- An unmanned aircraft lands on skids whose sprung cross tubes sit in forks under the belly. This part lies between tube and fork, and keeps shocks and rattle out of the airframe.
- Datum: the top of the tube, at rest.
- Tube: steel, 22 mm across.
- Fork: a flat nylon seat 5.4 mm above the datum, with the part glued to it. Its slot is 22.2 mm wide and 32 mm long along the tube.
- A pin holds the tube in the fork and lets it rise by 3 mm.
- Over the tube, 0.25 mm from the part's inner end, a bolt's head hangs 2.75 mm below the seat.
- Load: upward, about 1.3 kN at the worst, when a landing falls on one pair of forks.
- Mud, rain, petrol and oil drips, -10 to +40 °C.
- Six in each aircraft, 144 a year.

The tube must never be loose, and must still have some give in a landing. A plain rubber block does both. Nitrile stands the petrol and oil, and laser cutting from 6 mm sheet needs no mould.

In the 5.4 mm gap a 6 mm pad is squeezed by a tenth, so it holds the tube down on its pin without play. When the tube has risen 2.4 mm, the pad's section of 20 × 6 = 120 mm² fills all the room between tube, seat and slot: 22.2 × 14 - π × 11² / 2 = 121 mm². From there the rubber can only creep out at the slot's ends, and it stiffens steeply. So the seat takes most of a landing, before the tube meets the bolt's head at 2.65 mm or the pin stops it at 3 mm.

The pad is 32 mm long, like the fork, but 20 mm wide in a 22.2 mm slot. Rubber hardly changes volume, so it needs that 1.1 mm on each side to bulge into. The tube is round, so it bears on a strip, 7.2 mm wide at rest and wider under load. Even on the narrow strip the worst load gives 1,300 N / (7.2 mm × 32 mm) = 5.6 MPa, which is little for the nylon seat. The corners have a radius of 2 mm.

The part in FreeCAD (millimetres):

```python
"""Skid pad."""

import FreeCAD as App
import Part
from FreeCAD import Vector

LEG = (22, 1)
FORK = (34, 32)
SKID_PAD = 6

length = LEG[0] - 2
width = FORK[1]
thick = SKID_PAD

pad = Part.makeBox(length, width, thick, Vector(-length / 2, -width / 2, 0))
corners = [
    e for e in pad.Edges
    if abs(e.Vertexes[0].Z - e.Vertexes[-1].Z) > thick / 2
]
result = pad.makeFillet(2, corners)
Part.show(result)
```
